- Turns a drone's rotor shaft from a motor that lies at right angles to it, five times slower. Datum: the crossing of the two axes; z runs up the rotor shaft, in mm.
- Pinion: PA6, 9 teeth, module 0.3, 20°, profile shift 0.3, on the motor's axis, from radius 6.0 to 8.8.
- Shaft: 1.5 across, knurled under the wheel, with a 2.4 mm collar whose top is at z −1.3. The wheel must turn with it.
- Upper bush: the flange, 4 across, faces down at z 5.7. The rotor's pull of 0.53 N comes up through the collar and ends there. The rotor's hub, pressed on the shaft above the bush, stops it downward; the end play is 0.06 in all, 0.03 each way from the middle.
- Round housing: 16 mm bore at its open lower end, 15.8 round the wheel.
- Torque is 3.8 mN m steady and 9 at starting, at up to 11,200 rpm. No oil bath.
- 800,000 a year.

Five to one on 9 teeth means 45. Acetal suits it: it runs quietly on a nylon pinion and on bronze with little grease, and it moulds small teeth well.

The teeth face down onto the pinion, between radius 6.7 and 7.6 mm. Their flanks are the rack that the pinion rolls on at each radius, less 0.1 mm of backlash. At starting, 9 mN m / 7.15 mm = 1.3 N. On the thinnest root, 0.63 mm, that bends the tooth with about 13 MPa.

The disc is 15.3 mm across and 1 mm thick, with five 2.6 mm holes. A long hub, bored 1.45 mm for a press fit, stands on the collar and ends at z 5.67, just under the bush. Thrust therefore fixes the mesh without loading the teeth. The hub's lower end is about 4.3 mm wide, which leaves room for the gate beside the collar; the upper end runs on the bush and stays clean.

The part in FreeCAD (millimetres):

```python
"""Crown wheel."""

import math

import FreeCAD as App
import Part
from FreeCAD import Vector

WALL = 1.0
DRAFT = 1.0
PLAY, LEAD_IN = 0.2, 0.3
POD_H = 13.6
MOTOR_Z = 5.5
MODULE, PINION_TEETH, CROWN_TEETH, PRESSURE, SHIFT, BACKLASH = 0.3, 9, 45, 20, 0.3, 0.1
RATIO = CROWN_TEETH / PINION_TEETH
FACE_R, FACE_TIP, FACE_ROOT = (6.7, 7.6), 1.2, 1.83  # the crown's teeth: radii, and heights over the motor's axis
SHAFT_D = 1.5
COLLAR_T = 0.5
FLANGE_T = 0.5
LOW_BUSH_Z = 3
HIGH_BUSH_Z = POD_H - 1.9
END_FLOAT = 0.06  # the shaft's end play: the wheel runs on the upper bush's lower end, the rotor's hub on its upper end; that hub is pressed down on a feeler of this thickness


def lean(depth, draft=DRAFT):
    return abs(depth) * math.tan(math.radians(draft))


def polar(r, angle):
    return r * math.cos(math.radians(angle)), r * math.sin(math.radians(angle))


def post(d, z0, z1, draft=DRAFT):
    """A round boss or hole of diameter d at z0, narrowing toward z1."""
    length = abs(z1 - z0)
    way = Vector(0, 0, math.copysign(1, z1 - z0))
    return Part.makeCone(d / 2, d / 2 - lean(length, draft), length, Vector(0, 0, z0), way)


def hole(at, d, z0, z1):
    return Part.makeCylinder(d / 2, z1 - z0, Vector(*at, z0))


def lead_in(d, mouth, way):
    """The chamfer at a bore's mouth; way is 1 if the bore runs upward from it."""
    return post(d + 2 * LEAD_IN, mouth, mouth + way * 1.5 * LEAD_IN, 45)


PITCH_R = MODULE * PINION_TEETH / 2
BASE_R = PITCH_R * math.cos(math.radians(PRESSURE))


def tooth_half_angle(r):
    """Half the angle that a pinion's tooth takes at radius r, in radians."""
    involute = lambda a: math.tan(a) - a
    at_pitch = MODULE * (math.pi / 2 + 2 * SHIFT * math.tan(math.radians(PRESSURE))) / (2 * PITCH_R)
    return at_pitch + involute(math.radians(PRESSURE)) - involute(math.acos(min(BASE_R / r, 1)))


def crown_tooth(r):
    """Its section at radius r: the rack that the pinion rolls on there."""
    rolling = r / RATIO
    slope = math.tan(math.acos(BASE_R / rolling))
    half = math.pi * r / CROWN_TEETH - rolling * tooth_half_angle(rolling) - BACKLASH / 2
    tip, root = [half + slope * (z - rolling) for z in (FACE_TIP, FACE_ROOT)]
    points = [
        Vector(r, tip, FACE_TIP),
        Vector(r, root, FACE_ROOT),
        Vector(r, -root, FACE_ROOT),
        Vector(r, -tip, FACE_TIP),
    ]
    return Part.makePolygon(points + points[:1])


COLLAR_Z = LOW_BUSH_Z + FLANGE_T + PLAY
WHEEL_HUB_Z = (COLLAR_Z + COLLAR_T, HIGH_BUSH_Z - FLANGE_T - END_FLOAT / 2)  # thrust holds it against the upper bush, which sets the mesh
WHEEL_HUB_D = (4.4, 3.8)  # the lower end has room for the gate beside the collar


def make_crown_wheel():
    """z = 0 is the motor's axis; the constants that end in _Z count from the housing's underside, 5.5 mm below it."""
    tooth = Part.makeLoft([crown_tooth(r) for r in FACE_R], True, True)
    wheel = Part.makeCylinder(FACE_R[1] + 0.05, WALL, Vector(0, 0, FACE_ROOT))
    added = [tooth.rotated(Vector(0, 0, 0), Vector(0, 0, 1), k * 360 / CROWN_TEETH) for k in range(CROWN_TEETH)]
    for diameter, end in zip(WHEEL_HUB_D, WHEEL_HUB_Z):
        added.append(post(diameter, FACE_ROOT + WALL / 2, end - MOTOR_Z))
    wheel = wheel.multiFuse(added).removeSplitter()
    for k in range(5):
        wheel = wheel.cut(hole(polar(4.2, 72 * k), 2.6, 0, 5))
    wheel = wheel.cut(hole((0, 0), SHAFT_D - 0.05, -5, 10))
    wheel = wheel.cut(lead_in(SHAFT_D - 0.05, WHEEL_HUB_Z[0] - MOTOR_Z, 1))
    return wheel


result = make_crown_wheel()
Part.show(result)
```
